Inside a crawler's sealed body, a battery is pushed up through the floor and has to be guided and held until the cover below is shut.

Datum: the middle of the floor's upper face, y toward the tail. The opening in the floor is 27.6 wide and 90 long. The pack is 25 wide, 75 long and 34 high, with its middle at y −5.5 and its underside 5.6 below the datum. Its three flat cells stand on edge and may swell the width by 10% with age; don't squeeze them. A foam pad, 14 x 60, pressed to 1.4 thick, lies on top. The leads leave at the rear end.

Four M3 posts, 33 long, at (±17, ±39.5) screw into the floor and carry a circuit board, whose underside must lie 35 above the datum. The side walls are at x ±22. The pack weighs 145 g. 200 a year.

Swelling decides the shape. A snug box would press on the cells, so the cage is 28.4 mm wide inside, 0.8 mm wider than the opening. Only the top 5 mm and the rear 5 mm narrow to 25.8 mm and guide the pack by its edges.

A cage only as wide as the opening would leave a pack grown to 27.5 mm just 0.1 mm to spare. Powder printing strays by some 0.3 mm, and the 3.4 mm holes let the cage sit 0.2 mm to one side of the opening, so together they would squeeze a grown pack by about 0.25 mm. The extra 0.8 mm puts each wall 0.4 mm further out, which leaves 0.15 mm free at worst. The gap between the feet is 28.4 mm too.

Elsewhere, walls and roof are 1.5 mm thick. The roof's underside is 29.8 mm above the floor, which leaves 1.4 mm over the pack for the pad. The roof ends at 31.3 mm, 3.7 mm below the board. The side walls begin only at y −32. Ahead of them a tongue 16 mm wide runs forward and turns down, to stop the pack's front. A slot 19 mm wide in the rear wall lets the leads out.

The feet are 2 mm thick and clamped under the four posts, so the cradle needs no screws of its own. Nothing in it carries the pack before the cover is shut; until then, a hand must hold it up. So with the crawler upright, the cradle misses the need to hold the pack. The crawler must be laid on its side to change the battery: the pack then lies in the cage and stays there until the cover is on.

Ledges, slot and hanging tongue would make a costly mould for 200 a year. Printed in PA12 powder, they need neither tool nor supports.

CAD program (CadQuery, mm):

```python
"""Battery cradle. A cage over the floor's opening, which takes the pack from below; its feet stand on z = 0."""

import cadquery as cq

CLEAR = {2: 2.2, 3: 3.4, 4: 4.5, 5: 5.5}
BELLY_Z = 28
RAIL_T = 8
HATCH_PILOT = 1
MOUTH_W = 27.6
PACK_W = 25
PACK_L = 75
PACK_H = 34
PACK_Y = -5.5
PAD_GAP = 1.4
PACK_Z = BELLY_Z + HATCH_PILOT + PAD_GAP
CRADLE_T, CRADLE_PLAY, CRADLE_FOOT = 1.5, 0.4, (41, 87, 2)
CRADLE_FRONT, CRADLE_STOP, CRADLE_SLOT = -32, 16, 19  # where its walls begin; widths of the front stop and of the slot for the lead
CRADLE_GUIDE = 5  # ledges this wide guide the pack at its upper and rear edges, which do not swell
CRADLE_W = MOUTH_W + 0.8  # inside; printing scatter and play at the posts then leave a swollen pack free
POSTS = [(x, y) for x in (-17, 17) for y in (-39.5, 39.5)]
RAIL_Z = BELLY_Z + RAIL_T

high, wide = PACK_Z + PACK_H + PAD_GAP - RAIL_Z, CRADLE_W + 2 * CRADLE_T
front, back = PACK_Y - PACK_L / 2 - CRADLE_PLAY, PACK_Y + PACK_L / 2 + CRADLE_PLAY
aft = (True, False, False)

feet = (
    cq.Workplane("XY")
    .box(*CRADLE_FOOT, centered=(True, True, False))
    .edges("|Z")
    .fillet(2)
    .faces(">Z")
    .workplane()
    .rect(CRADLE_W, CRADLE_FOOT[1])
    .cutThruAll()
    .pushPoints(POSTS)
    .hole(CLEAR[3])
)
walls = cq.Workplane("XY", origin=(0, CRADLE_FRONT, 0)).box(
    wide, back + CRADLE_T - CRADLE_FRONT, high + CRADLE_T, centered=aft
)
stop = cq.Workplane("XY", origin=(0, front - CRADLE_T, high / 2)).box(
    CRADLE_STOP, PACK_L, high / 2 + CRADLE_T, centered=aft
)
inside = cq.Workplane("XY", origin=(0, front, 0))

result = (
    feet.union(walls)
    .union(stop)
    .cut(inside.box(PACK_W + 2 * CRADLE_PLAY, back - front, high, centered=aft, combine=False))
    .cut(inside.box(CRADLE_W, back - front - CRADLE_GUIDE, high - CRADLE_GUIDE, centered=aft, combine=False))
    .cut(inside.box(CRADLE_SLOT, back - front + CRADLE_T, high, centered=aft, combine=False))
)
```
